The control antenna of our quadcopter sits behind the tail, crosswise, and needs a holder that survives tumbling. 5,000 a year.

Datum: the floor plate's top face, midway between two posts that stand 19.4 mm apart across the craft. Measure x toward the rear. The posts are 25 mm tall, 5.3 mm across and knurled for their lowest and their topmost 4.5 mm, and 4.5 mm across between. You may use their lower 12 mm. The floor ends about 5 mm behind them.

The antenna is a bar 4 mm across and 37 mm long, with thin springy wires beyond its ends, 148 mm in all. Its centre belongs at x 23, 4.3 mm up. A stem 14.8 mm wide at the bar leaves it forward, with a thin cable. Two 4 mm battery leads come down between the posts, 3 mm either side of centre.

Another holder hangs above: stay under 8 mm height from x 10 to 16. The antenna weighs 3.4 g, so crashes are the only real load.

A holder that bends and springs back outlasts a stiff one here, and it can also grip without screws. I mould it in TPU.

Two sleeves, 8.6 mm outside and 10.5 mm tall, push over the posts. Their 5.0 mm bores stretch over the 5.3 mm knurls at the top, relax behind them, and stay stretched on the lower knurls, which they grip. From each sleeve a prong runs back to x 32, 5.9 mm wide and 5.8 mm high where the other holder hangs above. The gap between the prongs takes the antenna's stem with 0.2 to 0.5 mm to spare on each side.

The bar goes through closed eyes of 3.8 mm, one in each prong, so the soft plastic grips it all round. The antenna's springy wires thread through first, and the prongs are then spread over the bar's ends.

A low bridge, 3 x 2 mm in section, ties the prongs together behind the posts, clear of the battery leads. Each prong also has a 2.4 mm cross hole near its end.

CAD program (build123d, mm):

```python
"""Dipole mount. z = 0 is the floor plate's top face.

x runs forward from the craft's middle. The posts stand at x = -86.5; the brief's x runs rearward from there.
"""

import math
from build123d import *

UP = (Align.CENTER, Align.CENTER, Align.MIN)
SIDES = (1, -1)
PLATE_T = 3
BOTTOM_Z = 3  # the floor plate's underside above the ground; DIPOLE_Z is measured from the ground too
DECK_Z = BOTTOM_Z + PLATE_T
TAIL_POST = (-86.5, 9.7)
LOW_SLEEVE_D = 8.6
LOW_SLEEVE_H = 10.5
SLEEVE_BORE = 5
PRONG_PLAN = [(-88, 6.3), (-118.8, 8.4), (-118.8, 14.3), (-88, 12.2)]
PRONG_SIDE = [(-88, 0), (-118.8, 0), (-118.8, 5.6), (-105.3, 8.3), (-102.8, 5.8), (-88, 5.8)]
DIPOLE_X = -109.5
DIPOLE_Z = 10.3
DIPOLE_EYE = 3.8
TIE_HOLE, TIE_HOLE_D, BRIDGE_X, BRIDGE_SIZE = (-116, 2.6), 2.4, -92.5, (3, 14, 2)


def pair(point):
    return [(point[0], s * point[1]) for s in SIDES]


def rounded(points, radius=1.5):
    """A polygon with round corners: straights and tangent arcs."""
    corners = []
    for before, p, after in zip([points[-1], *points], points, [*points[1:], points[0]]):
        corner, r = Vector(*p[:2]), p[2] if len(p) > 2 else radius
        a, b = ((Vector(*q[:2]) - corner).normalized() for q in (before, after))
        half = math.radians(a.get_angle(b)) / 2
        back = r / math.tan(half)
        corners.append([corner + a * back, corner + (a + b).normalized() * (r / math.sin(half) - r), corner + b * back] if back > 0.01 else [corner])
    edges = [Edge.make_three_point_arc(*c) for c in corners if len(c) == 3]
    edges += [Edge.make_line(c[-1], d[0]) for c, d in zip(corners, [*corners[1:], corners[0]])]
    with BuildSketch() as shape:
        make_face(edges)
    return shape.sketch


with BuildPart() as mount:
    with BuildSketch():
        Polygon(*PRONG_PLAN, align=None)
        mirror(about=Plane.XZ)
    extrude(amount=LOW_SLEEVE_H)
    with BuildSketch(Plane.XZ):
        add(rounded(PRONG_SIDE, 0.6))
    extrude(amount=20, both=True, mode=Mode.INTERSECT)
    with Locations(*pair(TAIL_POST)):
        Cylinder(LOW_SLEEVE_D / 2, LOW_SLEEVE_H, align=UP)
    with Locations((BRIDGE_X, 0)):
        Box(*BRIDGE_SIZE, align=UP)
    with BuildSketch(Plane.XZ):
        with Locations((DIPOLE_X, DIPOLE_Z - DECK_Z)):
            Circle(DIPOLE_EYE / 2)
        with Locations(TIE_HOLE):
            Circle(TIE_HOLE_D / 2)
    extrude(amount=20, both=True, mode=Mode.SUBTRACT)
    with Locations(*pair(TAIL_POST)):
        Hole(SLEEVE_BORE / 2)

result = mount.part
```
